A servo swings a robot's arm through this lever, and the servo's axis may lie a little off the arm shaft's. The shaft is 12 mm in diameter; over its last 8 mm it has a flat, 5 mm above its axis. Leads come out of the shaft 8.5 mm from that end, and must stay free. The servo's horn turns 3.1 mm beyond the shaft's end and carries a steel pin, 4 mm in diameter and 12 long, at a radius of 20 mm, which reaches back alongside the shaft and ends in a head, 7 mm in diameter. The servo gives at most 1.5 N m, in both directions, over 80 degrees of swing, and the arm should show little play. It works indoors, behind a cover. Two go into each robot, 200 a year.

The pin drives a radial slot, so an offset between the two axes only slides the pin along it. I mill the lever from aluminium flat bar, 8 mm thick: the full length of the shaft's flat, and just short of the leads.

The slot is 4.15 mm wide, which leaves 0.15 mm of play at a radius of 20. It runs out through the end of the lever, and the pin enters from there, as its head can't pass through the slot; and it leaves 3 mm inward of the pin for the offset. At 1.5 N m the pin pushes with 75 N. It meets the slot's flat wall along a line 8 mm long, and with 58,000 MPa for the contact modulus of steel on aluminium the pressure there peaks at √(75 / 8 × 58,000 / (π × 2)) = 290 MPa. The bar is 6061-T6, which begins to yield under such a line at about 1.67 × 240 = 400 MPa, so the wall holds.

The body is 22 mm wide round a 12 mm H7 bore, which leaves 5 mm of thread for an M4 set screw on the flat. Tightened to about 1.5 kN, friction at flat and bore holds 0.15 × 1,500 × 11 mm = 2.5 N m, and the flat backs it up.

The part in build123d (millimetres):

```python
"""Crank."""

from build123d import *

CRANK_D, CRANK_R, DRIVE_PIN, SLOT_PLAY = 22, 20, (4, 12), 0.15  # a pin on the servo's horn runs in the crank's slot, so their axes needn't agree
SHAFT_D = 12
UP = (Align.CENTER, Align.CENTER, Align.MIN)
CUT = Mode.SUBTRACT


def facing(origin, way, x=None):
    """A place whose z points that way."""
    return Plane(origin, x or ((0, way[0], 0) if way[0] else (1, 0, 0)), way).location


SHAFT_FLAT = (5, 8)
CRANK_T, CRANK_L, CRANK_SLOT = SHAFT_FLAT[1], CRANK_R + CRANK_D / 2 + 6, CRANK_R - 3

with BuildPart() as crank:
    with BuildSketch():
        with Locations(((CRANK_L - CRANK_D) / 2, 0)):
            SlotOverall(CRANK_L, CRANK_D)
        SlotCenterPoint((CRANK_L, 0), (CRANK_SLOT, 0), DRIVE_PIN[0] + SLOT_PLAY, mode=CUT)
    extrude(amount=CRANK_T)
    with Locations((0, 0, CRANK_T)):
        CounterSinkHole(SHAFT_D / 2, SHAFT_D / 2 + 0.5, counter_sink_angle=90)  # H7
    with Locations(facing((0, 0, CRANK_T / 2), (0, 1, 0))):
        Cylinder(4 / 2, CRANK_D, align=UP, mode=CUT)

result = crank.part
```
